The gripping surface of a robot's fingertip, which passes pressure on to a sensor behind it. Lengths z run from the fingertip's joint, and −y faces what is gripped.
- It is bonded to a plastic shell 14.6 mm wide, on a flat seat at y −1 that runs from z 16.5 to the rounded end near z 46. The shell is hollow behind it, so the seat is only a rim 1.4 mm wide, along both sides and round the end.
- The touch sensor stands through the seat: 7.6 mm wide, z 17.5 to 43.5, with its face at y −2.6. A narrow lead leaves it toward the joint.
- The shell with this piece slides on over the sensor from the tip, and is changed as a unit when worn.
- It presses with up to 10 N, and holds 0.5 kg by friction.
- Dry rooms, dust, skin grease.
- 2,000 a year.

Grip and feel both ask for soft rubber that gives a little and wets the surface it holds. NBR does that and stands grease.

At its thickest the pad has 5.2 mm of rubber in front of the sensor, so it wraps round small edges and spreads them over several sensing points. 10 N over the whole sensor is only 10 / (7.6 × 26) = 0.05 MPa, so the rubber must touch the sensor everywhere.

A pocket 1.3 mm deep takes it, with 0.1 mm to spare on each side and 0.4 mm at the end, so that the unit slides on without dragging the sensor along. A notch 3.2 mm wide lets the lead out.

A pocket just as deep as the sensor stands out, 1.6 mm, would not make sure that the rubber touches the sensor: a glue line of 0.1 mm and a moulding tolerance of 0.1 mm can leave a gap of 0.2 mm, and a light touch is not felt. So the pocket is 0.3 mm shallower, with its floor at y −2.3. A ramp at its mouth, which ends where the sensor begins, lifts the rubber over the sensor's end, and a dusting of talc lets the unit slide on.

The squeeze also needs a stop behind the sensor. The shell hangs on two pegs near the joint, and its play there lets it tip forward by about 0.5 mm at the sensor's middle, which would undo the squeeze. The shell's designer is therefore asked for a rib inside its back, 0.7 mm thick, from z 24 to 36, which reaches to y 1.2 within 0.05 mm and bears there on the tongue that carries the sensor. With it the rubber is squeezed by 0.3 − 0.1 ± 0.1 ± 0.05, or 0.05 to 0.35 mm. The sensor is zeroed after each change of the unit, since this squeeze differs from one to the next.

The front is rounded across and domed at the tip, 13.8 mm wide and 30 mm long, just inside the shell's outline. The back is flat for the bond. It is also where the mould parts, so no seam crosses the gripping face. Only the outer 1 mm of the back lies on the shell's rim, some 65 mm² in all. 0.5 kg shears that with 5 / 65 = 0.08 MPa, which a rubber adhesive bears easily.

The part in CadQuery (millimetres):

```python
"""Finger pad."""

import math
import cadquery as cq

DRAFT = 1.5
TONGUE_W, TONGUE_Y, SENSOR_T = 7.6, -2, 0.6
SQUEEZE = 0.3  # the pocket is so much shallower than the sensor stands out; glue line and tolerances take up to 0.25 of it
PAD_Y = -1
PAD_FROM, TONGUE, DOME = 16.5, 43.5, 7
PAD = [(14, 6.9, -7.3, 2.8), (26, 6.9, -7.5, 2.7), (34.5, 6.8, -7, 2.6), (46.2, 6.7, -6.2, 2.5)]  # z, half width, y, power


def section(z, half, y, power, mid, spans=12):
    """The outline at height z: an arch that leans in by the draft from the widest line at y = mid."""
    high = y - mid
    lean = min(math.tan(math.radians(1.5 * DRAFT)) * abs(high), 0.6 * half)
    fine = []
    for k in range(401):
        t = k * math.pi / 400
        rise = math.sin(t) ** (2 / power) if 0 < k < 400 else 0
        u = (half - lean * rise) * math.copysign(abs(math.cos(t)) ** (2 / power), math.cos(t))
        fine.append((u, mid + high * rise))
    run = [0]
    for a, b in zip(fine, fine[1:]):
        run.append(run[-1] + math.dist(a, b))
    points = [fine[0]]
    for k in range(1, spans):
        s = run[-1] * k / spans
        i = max(j for j, r in enumerate(run) if r <= s)
        t = (s - run[i]) / (run[i + 1] - run[i])
        points.append(tuple(a + (b - a) * t for a, b in zip(fine[i], fine[i + 1])))
    points.append(fine[-1])
    speed = run[-1] / spans / math.hypot(lean, high)
    ends = [(-lean * speed, high * speed), (-lean * speed, -high * speed)]
    return (
        cq.Workplane("XY", origin=(0, 0, z))
        .spline(points, tangents=ends, parameters=list(range(spans + 1)), scale=False)
        .close()
        .val()
    )


def even(rows, count):
    """Rows at even steps, on curves that pass through the given ones and never overshoot them."""
    steps = [math.hypot(b[0] - a[0], max(abs(b[1] - a[1]), abs(b[2] - a[2]))) for a, b in zip(rows, rows[1:])]
    rates = [[(v - u) / h for u, v in zip(a, b)] for a, b, h in zip(rows, rows[1:], steps)]
    slopes = [
        rates[0],
        *([2 * p * q / (p + q) if p * q > 0 else 0 for p, q in zip(a, b)] for a, b in zip(rates, rates[1:])),
        rates[-1],
    ]
    out = []
    for i in range(count):
        s, k = i * sum(steps) / (count - 1), 0
        while k < len(steps) - 1 and s > steps[k]:
            s, k = s - steps[k], k + 1
        t, h = s / steps[k], steps[k]
        out.append([
            (1 + 2 * t) * (1 - t) ** 2 * a + t * (1 - t) ** 2 * h * p + t * t * (3 - 2 * t) * b + t * t * (t - 1) * h * q
            for a, b, p, q in zip(rows[k], rows[k + 1], slopes[k], slopes[k + 1])
        ])
    return out


def body(rows, dome, mid, count):
    """A smooth solid along Z through rows. dome: its top is closed over that height."""
    *rows, (z, half, y, power) = rows
    rows += [
        (z - dome + dome * math.sqrt(1 - f * f), half * f, mid + (y - mid) * f, power)
        for f in (1, 0.99, 0.97, 0.93, 0.87, 0.8, 0.7, 0.6, 0.5, 0.4, 0.3, 0.2, 0.12)
    ]
    return cq.Workplane(obj=cq.Solid.makeLoft([section(*r, mid) for r in even(rows, count)]))


def pad_seat(lift=0):
    z = PAD_FROM + lift
    return (
        cq.Workplane("YZ")
        .polyline([(-9, z - 1.1), (PAD_Y, z), (PAD_Y, 55), (-9, 55)])
        .close()
        .extrude(10, both=True)
    )


def pad_outside():
    return body(PAD, dome=DOME - 0.4, mid=PAD_Y + 0.4, count=22).intersect(pad_seat(0.05))


def recess(width, y, top):
    """A recess from y to 0, open at the mouth, with rounded corners at its top."""
    return (
        cq.Workplane("XY", origin=(0, y, 10))
        .box(width, -y, top - 10, centered=(True, False, False))
        .edges("|Y and >Z")
        .fillet(0.5)
    )


def pad_pocket():
    """For the sensor, with a notch for its lead, and a ramp at the mouth that lifts the rubber over the sensor's end."""
    face, start = TONGUE_Y - SENSOR_T, PAD_FROM + 1
    floor = face + SQUEEZE
    ramp = (
        cq.Workplane("YZ")
        .polyline([(0, start - 1.5), (0, start), (floor, start), (floor - 1.5, start - 1.5)])
        .close()
        .extrude(TONGUE_W / 2 + 0.1, both=True)
    )
    return (
        recess(TONGUE_W + 0.2, floor, TONGUE + 0.4)
        .union(recess(3.2, face - 1.6, PAD_FROM + 2))
        .union(ramp)
    )


result = pad_outside().cut(pad_pocket())
```
